One side of the housing round a pole of a 160 A, 690 V fuse switch, in a dry cabinet. A lid closes it at a flat seam. Datum: the rotor's axis, square to the seam.

- The next pole bears on it 17.5 mm from the seam.
- Rotor: 54.6 mm disc at the seam, a copper bridge on each side of it, and a 26 mm journal to carry in the outer wall.
- Four M4 rods clamp the poles, 24.5 mm behind and 19 in front of the axis, 37.5 above and below. Round the rear rods the lid has a 6.7 mm spigot and a 6.66 mm socket.
- Terminals, 20 × 3 mm, leave at top and bottom, front faces 6 mm forward.
- M8 nut blocks, 14 mm wide across the seam, must not turn. They lie 31 to 39 mm in front of the axis and 32.5 to 53.5 above and below.
- Copper fuse lugs, 3 mm thick, lie on the blocks' front faces and pass the housing's front wall 9 to 25 mm above and below the axis, 5 to 8 mm from the seam: the upper one on this side, the lower one on the lid's.
- Six arc plates, 1 mm thick, 3.2 apart, three above and three below, 18.5 to 27.5 mm out.
- Arc gas leaves at top and bottom.
- 80,000 a year.

Nearly everything here is laid in from the seam, so the half is a moulding that parts there. Terminal slots, nut cages and plate combs open to the seam and the rod holes outwards, and no slide is needed. Glass-filled polyamide, V0, insulates and does not feed a fire.

- Walls are 2 mm. The room inside is 56 mm deep, which leaves the disc 0.7 mm at front and back.
- A 26.3 mm bore in the outer wall is the journal's bearing.
- Tubes of 9.4 mm round the rods carry the clamping force to the seam; without them it would bend the side wall.
- One rear spigot fits tightly. The other rear joint is a slot 0.6 mm longer than it is wide, so an error in the 75 mm spacing does not jam the lid.
- Comb slots of 0.92 mm pinch the arc plates over 3 mm.
- The nut cages leave 0.2 mm beside the blocks.
- A shield runs 10 mm past the seam and keeps the other bridge's arc off a terminal.

The part in CadQuery (millimetres):

```python
"""Pole half. The left-hand side of a pole, when it is turned upside down."""

import cadquery as cq

SIDE = "YZ"
DRAFT = 0.5
FLOOR_R = 0.8
PITCH = 35
BACK = 30
WALL = 2
HUB_R = 13
HUB_BORE = HUB_R + 0.15
TIES = [(y, z) for y in (24.5, -19) for z in (37.5, -37.5)]
TIE_HOLE = 4.4
TIE_SPIGOT = 5.8
TIE_SOCKET = 6
FOOT_W = 13
FOOT_HOLE_Z = 43.8
HALF, POLE_TOP = PITCH / 2, 51
BAR_W = 20
BAR_T = 3
TERMINAL_FACE = 6
TERMINAL_SLOT, GAS_OUTLET = (-TERMINAL_FACE - 0.15, BAR_T - TERMINAL_FACE + 0.15), (13, 16)
CONTACT_X = 6.5
SEAT_FACE = 42
NUT_W = 14
NUT_ENDS = (32.5, 53.5)
NUT_FLOOR = 29.6
TERMINAL_FOLD = (32, 46)
LUG_FOLD = (9, 25)
CHUTE, COMB_H, PLATE_T, PLATE_IN, PLATE_OUT, PLATE_BARB = (5.5, 2.3, -0.9), 3, 1, 18.5, 27.5, 0.3
SHIELD = 10


def plane(start):
    return cq.Workplane(SIDE, origin=(start, 0, 0))


def rect(start, end, u0, u1, v0, v1):
    """Extrudes a rectangle from start to end; it narrows on the way by the draft."""
    return (
        plane(start)
        .center((u0 + u1) / 2, (v0 + v1) / 2)
        .rect(abs(u1 - u0), abs(v1 - v0))
        .extrude(end - start, taper=DRAFT)
    )


def rounds(start, end, d, *places):
    """Extrudes circles from start to end; they narrow on the way by the draft."""
    return plane(start).pushPoints(places).circle(d / 2).extrude(end - start, taper=DRAFT)


def pole_shell(chutes, slot):
    """What the two sides of a pole share, drawn as the right-hand one; chutes turns its two combs and slot lengthens its rear socket"""
    floor, inner, flank = HALF - WALL, BACK - WALL, CONTACT_X + BAR_T / 2
    foot_x, seat = HALF - FOOT_W / 2, SEAT_FACE - BAR_T
    posts, channel = [(21, 24), (7, 40)], (TERMINAL_SLOT[0] - 1.8, TERMINAL_SLOT[1] + 1.8)
    comb_y, hand = (PLATE_IN + PLATE_OUT) / 2, -1 if chutes else 1
    combs = lambda v: [(comb_y, hand * v), (-comb_y, -hand * v)]

    body = rect(0, HALF, -BACK, BACK, -POLE_TOP, POLE_TOP)
    for z in (-1, 1):
        body = (
            body
            # rib under the fuse seat
            .union(rect(0, floor + 0.6, -inner - 1, -seat, z * (NUT_ENDS[0] - 0.3 - WALL), z * (NUT_ENDS[0] - 0.3)))
            # cage for the nut block
            .union(rect(0, NUT_W / 2 + 0.2 + WALL, -inner - 1, -seat, z * (NUT_ENDS[0] - 1), z * (POLE_TOP - 0.5)))
            .union(rect(0, NUT_W / 2 + 0.2 + WALL, -NUT_FLOOR - 0.2, -seat, z * (NUT_ENDS[0] - 1), z * NUT_ENDS[1]))
            .cut(rect(0, NUT_W / 2 + 0.2, -NUT_FLOOR, -SEAT_FACE, z * (NUT_ENDS[0] - 0.3), z * (NUT_ENDS[1] + 0.3)))
        )

    room = (
        plane(0)
        .sketch()
        .rect(2 * inner, 2 * (POLE_TOP - WALL))
        .vertices()
        .fillet(1.2)
        .finalize()
        .extrude(floor, taper=DRAFT)
        .faces(">X")
        .edges()
        .fillet(FLOOR_R)
    )
    body = body.cut(room)

    # tie tubes, and the channel for the other side's terminal
    body = (
        body.union(rounds(floor, 0, 9.4, *TIES))
        .union(rect(floor, 0, *channel, 1 - POLE_TOP, 1.8 - TERMINAL_FOLD[0]))
        .union(rect(floor, 0, channel[0], 4, -TERMINAL_FOLD[0], 1.8 - TERMINAL_FOLD[0]))
    )
    # it runs on under the terminal's fold, which keeps the arc of the other bridge off it
    body = body.union(
        rect(0, -SHIELD, channel[0] + 0.15, TERMINAL_SLOT[0], WALL - POLE_TOP + 0.2, 1.65 - TERMINAL_FOLD[0])
    ).union(
        rect(0, -SHIELD, channel[0] + 0.15, 3.85, 0.15 - TERMINAL_FOLD[0], 1.65 - TERMINAL_FOLD[0])
    )
    # blisters over the traps for the M3 nuts of the switch's feet
    for z in (-1, 1):
        body = body.union(rect(floor, foot_x - 5, 22, inner + 1, z * (FOOT_HOLE_Z - 4.3), z * (POLE_TOP - 1)))
    # posts that hold the terminals' tongues
    body = body.union(rounds(floor, flank + 0.1, 4, *posts))
    body = body.union(rounds(floor, BAR_T - flank + 0.1, 4, *[(y, -z) for y, z in posts]))

    body = body.union(
        plane(floor)
        .transformed(rotate=(0, 0, chutes))
        .pushPoints(combs(CHUTE[1]))
        .rect(PLATE_OUT - PLATE_IN + 3, CHUTE[0] - CHUTE[-1] + 4.2)
        .extrude(-COMB_H)
    )
    body = body.cut(
        plane(floor - COMB_H)
        .transformed(rotate=(0, 0, chutes))
        .pushPoints([place for v in CHUTE for place in combs(v)])
        .rect(PLATE_OUT - PLATE_IN + 2 * PLATE_BARB - 0.09, PLATE_T - 0.08)
        .extrude(COMB_H)
    )

    # spigots above, sockets below: the rear ones are tight, in a hole and a slot, and the front ones clear
    body = body.union(rounds(0, -TIE_SPIGOT, 6.7, TIES[0])).union(rounds(0, -TIE_SPIGOT, 6.2, TIES[2]))
    body = body.cut(rounds(0, TIE_SOCKET, 6.8, TIES[3]))
    if slot:
        socket = plane(0).center(*TIES[1]).slot2D(6.66 + slot, 6.66, 90).extrude(TIE_SOCKET, taper=DRAFT)
    else:
        socket = rounds(0, TIE_SOCKET, 6.66, TIES[1])
    body = body.cut(socket)
    body = body.cut(rounds(HALF, -TIE_SOCKET, TIE_HOLE + 0.3, *TIES))
    body = body.cut(plane(HALF).circle(HUB_BORE).extrude(-WALL))

    # terminal slots and gas outlets
    for z in (-1, 1):
        for opening in (TERMINAL_SLOT, GAS_OUTLET):
            body = body.cut(
                rect(0, BAR_W / 2 + 0.1, *opening, z * (POLE_TOP - WALL - 0.5), z * (POLE_TOP + 1))
            )
    body = body.cut(rect(0, 14.1, *TERMINAL_SLOT, WALL - POLE_TOP - 0.15, 0.15 - TERMINAL_FOLD[0]))
    # the fuse lug passes the front wall between this notch and the other side's tongue
    body = body.cut(rect(0, flank + 0.1, -BACK - 1, 1 - inner, -LUG_FOLD[1] - 0.1, -LUG_FOLD[0] + 0.1))
    body = body.union(rect(0, BAR_T - flank + 0.1, -BACK, -inner, *LUG_FOLD))

    # the traps for these nuts; only the last pole's lid takes them, and here they stay empty
    for (y0, y1), wide, end in (((inner - 2.7, inner + 0.06), 5.8, foot_x - 3.3), ((23.5, BACK + 1), 3.4, foot_x - 1.7)):
        for z in (-FOOT_HOLE_Z, FOOT_HOLE_Z):
            body = body.cut(rect(HALF, end, y0, y1, z - wide / 2, z + wide / 2))
    return body


result = pole_shell(chutes=90, slot=0.6)
```
